In a fan whose rotor turns round the outside, this part stands still, holds the stator and hangs the light below; it carries 360 N and 3.2 N·m. Heights are from the stator's middle: the 15 mm stack has a 22 mm bore, 6203 bearings (17 mm bore, 12 mm wide) lie from +16 to +28 mm, where the rotor's weight rests, and from -26.5 to -14.5 mm; the coupling's M14 × 1 thread begins at +52 mm and may be used up to +75 mm, with a 7 mm lock nut below it and an M4 locking screw at +63 mm, and a 1.5 mm plate under -36.5 mm is held between two 7 mm M14 × 1 nuts and must not turn. Three 2.1 mm leads run right through, and four 1.2 mm winding leads join them from +11.5 mm, through a pressed-in silicone sleeve, 6.2 mm outside, that keeps them off the steel; 50,000 a year.

Nearly every surface is round and the stresses are low, so the shaft is turned from free-cutting steel, 11SMnPb30. The two bearing seats (17.01 mm) and the stator seat (22.04 mm) are ground in line, because they set the motor's air gap.

A 24 mm collar stops the stator from below, and the step at +16 mm carries the upper bearing. The 9 mm bore holds all seven leads: they fill 15 of its 64 mm². The winding leads enter by a 6 mm cross hole.

Both ends are threaded M14 × 1, with 12.6 mm reliefs where the tool runs out. Two flats, 12 mm apart, key the plate at the foot.

A 5 mm hole in one wall receives the coupling's screw. That is the weakest section: about 55 mm² remains, so 360 N gives 6.5 MPa. The 3.2 N·m adds about 10 MPa of shear in the full ring and several times that at the hole's edge, still far below the steel's yield point.

CAD program (FreeCAD, mm):

```python
"""Shaft."""

from math import cos, radians, sin

import FreeCAD as App
import Part
from FreeCAD import Vector

HOUSING_Z = 234
BAND_Z = 140.5
PAN_Z = 93.2
SHELL_T = 0.8
BRACKET_TURN = -16
STEM_TURN = BRACKET_TURN + 90  # the locking screw's hole lies 74 degrees round from the lead hole
COUPLING_Z = HOUSING_Z - SHELL_T
NECK_H = 29
SHAFT_SCREW_Z = -18
SHAFT_SCREW_HOLE = 5
STACK = 15
RIM_H = 11.5
MOTOR_Z = BAND_Z + RIM_H
BORE = 17
BEARING_W = 12
BEARING_H = 16
WAVE_GAP = 1.5
SHAFT_THREAD = 14
SHAFT_BORE = 9
SHAFT_D = 16.8
STATOR_BORE = 22
COLLAR_D = 24
JOURNAL_D, STATOR_SEAT_D, RELIEF_D, RELIEF_W, LEAD_HOLE, LEAD_H = BORE + 0.01, STATOR_BORE + 0.04, 12.6, 2, 6, 11.5
TOP_THREAD_L = 33
FOOT_THREAD_L = 19
FLATS = 12
FLATS_L = 13.5
NUT_H = 7
END_CHAMFER = 0.8
BORE_CHAMFER = 0.5
PLATE = [(0, 20), (54, 20, 4), (60, 0, 6), (78, 0)]
PLATE_T = 1.5
PLATE_Z = PAN_Z + SHELL_T
SHAFT_TOP, SHAFT_FOOT = COUPLING_Z - NECK_H - NUT_H - 2 * RELIEF_W - MOTOR_Z, PLATE_Z + PLATE[0][1] + PLATE_T + NUT_H - MOTOR_Z


def polar(r, angle):
    return r * cos(radians(angle)), r * sin(radians(angle))


def shaft_steps():
    """(diameter, from, to) from the foot upward."""
    low, high = WAVE_GAP - BEARING_H, BEARING_H
    levels = [SHAFT_FOOT - FOOT_THREAD_L, SHAFT_FOOT - RELIEF_W, SHAFT_FOOT, low - BEARING_W, low, -STACK / 2, STACK / 2, high, high + BEARING_W, SHAFT_TOP, SHAFT_TOP + RELIEF_W, SHAFT_TOP + TOP_THREAD_L]
    sizes = [SHAFT_THREAD, RELIEF_D, SHAFT_D, JOURNAL_D, COLLAR_D, STATOR_SEAT_D, STATOR_BORE - 0.2, JOURNAL_D, SHAFT_D, RELIEF_D, SHAFT_THREAD]
    return list(zip(sizes, levels, levels[1:]))


LOCK_H = COUPLING_Z + SHAFT_SCREW_Z + 0.2 - MOTOR_Z

steps = shaft_steps()
profile = [(d / 2, z) for d, low, high in steps for z in (low, high)]
foot, top = steps[0][1], steps[-1][2]
thread_r, bore_r = SHAFT_THREAD / 2, SHAFT_BORE / 2

# half section, with the chamfers at both ends
section = [
    (bore_r + BORE_CHAMFER, foot),
    (thread_r - END_CHAMFER, foot),
    (thread_r, foot + END_CHAMFER),
    *profile[1:-1],
    (thread_r, top - END_CHAMFER),
    (thread_r - END_CHAMFER, top),
    (bore_r + BORE_CHAMFER, top),
    (bore_r, top - BORE_CHAMFER),
    (bore_r, foot + BORE_CHAMFER),
]
points = [Vector(x, 0, z) for x, z in section]
part = Part.Face(Part.makePolygon(points + points[:1])).revolve(Vector(0, 0, 0), Vector(0, 0, 1), 360)

lead_hole = Part.makeCylinder(LEAD_HOLE / 2, STATOR_BORE / 2, Vector(0, 0, LEAD_H), Vector(1, 0, 0))

# the coupling's screw enters here, so that the thread can't unwind
screw_hole = Part.makeCylinder(SHAFT_SCREW_HOLE / 2, SHAFT_THREAD, Vector(0, 0, LOCK_H), Vector(*polar(1, STEM_TURN), 0))

# flats key the lower plate
flats = [
    Part.makeBox(SHAFT_THREAD, SHAFT_THREAD, FLATS_L, Vector(-SHAFT_THREAD / 2, y, foot))
    for y in (FLATS / 2, -FLATS / 2 - SHAFT_THREAD)
]

result = part.cut(lead_hole).cut(screw_hole).cut(flats[0]).cut(flats[1])
Part.show(result)
```
